Needed: one million clips a year that clamp a data tape's end to its leader pin for life.

Datum: the pin's axis. Over the pin and tape lies a soft liner, 12.6 mm long, with an outer radius of 1.208 mm when free. It needs a steady squeeze of 0.15 mm. The liner has a gap to one side, where the tape leaves. Lips on either side of the gap begin 139° from the opposite point and stand out to a radius of 1.358 mm; stay between them and don't rise above them.

Collars on the pin, 12.9 mm apart and Ø3.2 mm, limit the length and diameter. The tape pulls with up to 15 N towards the gap. The clip goes on from the side opposite the gap, after the liner. Humidity is 10 to 80%.

The squeeze has to last for years without a spring or glue, so the clip is bent shut and stays shut. Soft stainless 304 strip takes that forming without cracking and doesn't rust. It is blanked, formed to an open U, slipped over the liner and crimped.

Crimped, its inner radius is 1.058 mm, which is 0.15 mm less than the free liner. It covers 278° and so just fills the space between the liner's lips. Reaching far past the half circle, it can't slip off sideways.

The strip is 0.3 mm thick. That brings the outside to 1.358 mm radius, level with the lips and 0.24 mm inside the collars. At 12.6 mm long it has 0.3 mm of play between them and grips nearly the whole width of the tape.

The part in CadQuery (millimetres):

```python
"""Clip."""

import math

import cadquery as cq

TAPE_T = 0.008
CORE_D = 1.4
LINER_T = 0.5
SQUEEZE = 0.15
CLIP_T = 0.3
CLIP_ARC = 278
CLIP_L = 12.6
LINER_R = CORE_D / 2 + TAPE_T
CLIP_R = LINER_R + LINER_T - SQUEEZE


def sector(workplane, r0, r1, start, end):
    """A part of a ring, between two angles."""

    def at(r, angle):
        a = math.radians(angle)
        return (r * math.cos(a), r * math.sin(a))

    middle = (start + end) / 2
    return (
        workplane.moveTo(*at(r0, start))
        .lineTo(*at(r1, start))
        .threePointArc(at(r1, middle), at(r1, end))
        .lineTo(*at(r0, end))
        .threePointArc(at(r0, middle), at(r0, start))
        .close()
    )


# As crimped
result = sector(
    cq.Workplane("XY").workplane(offset=-CLIP_L / 2),
    CLIP_R,
    CLIP_R + CLIP_T,
    -CLIP_ARC / 2,
    CLIP_ARC / 2,
).extrude(CLIP_L)
```
